An oil-filled gear chamber in the side of a robot's wrist needs a lid that also lets a fitter see the oil, fill it and drain it. The chamber opens with an 88 mm bore in a milled face, about 102 mm wide, bevelled at 45° toward the nose and bounded behind by a sloping step 57 mm from the bore's axis; on that axis a turning shaft, with a 22 mm nut, stands 2 mm out of the face, and a rubber gasket 0.8 mm thick when squeezed lies between. The sight glass has an M16x1.5 thread 6 mm long and the plugs are M10x1, 8 mm long; in the bore turns an 80 mm gear, its back 2.5 mm under the face; 1,000 lids are needed a year, sealed to IP54.

At 1,000 a year a simple gravity die pays for a flat lid and gives a smoother skin than sand. I use A356 with 2° of draft and rounded outer edges, and machine only the sealing face, the holes and one recess.

The outline follows the milled face: 107 × 102 mm, with bevels at the nose and a taper behind, clear of the sloping step.

The lid is 6 mm thick, so that the sight glass finds its full 6 mm of thread without a boss. One glass and two plug holes lie over the chamber. Set flush with the outside, the plugs reach 2 mm out of the lid's inner face and clear the gear's back by 1.3 mm, so longer ones must not be used.

The shaft's end would stand 1.2 mm into the lid. A round recess, 25 mm wide and 2.2 mm deep, clears it by 1 mm.

Eight M4 screws stand round the rim outside the bore, close enough to squeeze the gasket evenly. Their heads are sunk 4 mm, flush with the outside, where nothing can catch.

CAD program (FreeCAD, mm):

```python
"""Wrist cover.

The bore's axis is y, and the nose lies toward +x. Levels count from the origin toward -y:
the arm's milled face is at 100, the lid's sealing face at 100.8 and its outside at 106.8.
"""

import math
import FreeCAD as App
import Part
from FreeCAD import Vector

LIGHT_STOCK = 2
DIE_DRAFT = 2
CLEARANCE = 4.5
CAP_HEAD = 7  # ISO 4762: head
GASKET = 0.8


def mirrored(half):
    """Corners above the u axis, right to left, and their mirror images."""
    return (*half, *((u, -v, *r) for u, v, *r in reversed(half) if v))


BOX_OUTER = 100
COVER_T = 6
CROSS_NUT = (12, 1, 22, 17)
NUT_T = 4
J6_RING_HUB = 97.5
CROSS_END = J6_RING_HUB + NUT_T + 0.5
WRIST_COVER = mirrored(((51, 21, 8), (21, 51, 8), (-30, 51, 12), (-56, 14, 8)))
WRIST_COVER_SCREWS = mirrored(((45, 19), (19, 45), (-28, 42), (-49, 8)))
SCREW_SEAT = BOX_OUTER + GASKET + 2


def outline(corners, level):
    """The wire through corners (u, v, radius) at a level."""
    arcs, edges = [], []
    for before, (u, v, r), after in zip((corners[-1], *corners), corners, (*corners[1:], corners[0])):
        tip = Vector(u, -level, v)
        a = (Vector(before[0], -level, before[1]) - tip).normalize()
        b = (Vector(after[0], -level, after[1]) - tip).normalize()
        half = a.getAngle(b) / 2
        reach = r / math.tan(half)
        middle = tip + (a + b).normalize() * (r / math.sin(half) - r)
        arcs.append((tip + a * reach, middle, tip + b * reach))
    for arc, following in zip(arcs, (*arcs[1:], arcs[0])):
        edges.append(Part.Arc(*arc).toShape())
        edges.append(Part.LineSegment(arc[2], following[0]).toShape())
    return Part.Wire(edges)


def inset(corners, by):
    """Anticlockwise corners, moved inward."""
    moved = []
    for before, (u, v, r), after in zip((corners[-1], *corners), corners, (*corners[1:], corners[0])):
        a = Vector(u - before[0], v - before[1], 0).normalize()
        b = Vector(after[0] - u, after[1] - v, 0).normalize()
        shift = Vector(-a.y - b.y, a.x + b.x, 0) * (by / (1 + a.dot(b)))
        moved.append((u + shift.x, v + shift.y, r - by))
    return tuple(moved)


def hole(spot, d, start, end):
    """A round cutter from the level start out to the level end."""
    u, v = spot
    return Part.makeCylinder(d / 2, end - start, Vector(u, -start, v), Vector(0, -1, 0))


COVER_SEAT, COVER_TOP, COVER_EDGE = BOX_OUTER + GASKET, BOX_OUTER + GASKET + COVER_T, 4
COVER_PARTING = COVER_SEAT - LIGHT_STOCK
WRIST_GLASS, WRIST_PLUGS = (-2, 26), ((-24, -8), (30, 0))

# The cast skin narrows away from the parting, with a rounded outer edge
sections = []
for level in (COVER_SEAT, COVER_TOP):
    by = (level - COVER_PARTING) * math.tan(math.radians(DIE_DRAFT))
    sections.append(outline(inset(WRIST_COVER, by), level))
cover = Part.makeLoft(sections, True, True)
cover = cover.makeFillet(COVER_EDGE, [e for e in cover.Edges if abs(e.CenterOfMass.y + COVER_TOP) < 0.01])

# Screws with sunk heads, the glass, the plugs and room for the cross nut
above = COVER_TOP + 1
cuts = [hole(spot, CAP_HEAD + 1, SCREW_SEAT, above) for spot in WRIST_COVER_SCREWS]
cuts += [hole(spot, CLEARANCE, BOX_OUTER, above) for spot in WRIST_COVER_SCREWS]
cuts.append(hole(WRIST_GLASS, 16, BOX_OUTER, above))
cuts += [hole(spot, 10, BOX_OUTER, above) for spot in WRIST_PLUGS]
cuts.append(hole((0, 0), CROSS_NUT[2] + 3, BOX_OUTER, CROSS_END + 1))

for cut in cuts:
    cover = cover.cut(cut)

result = cover
Part.show(result)
```
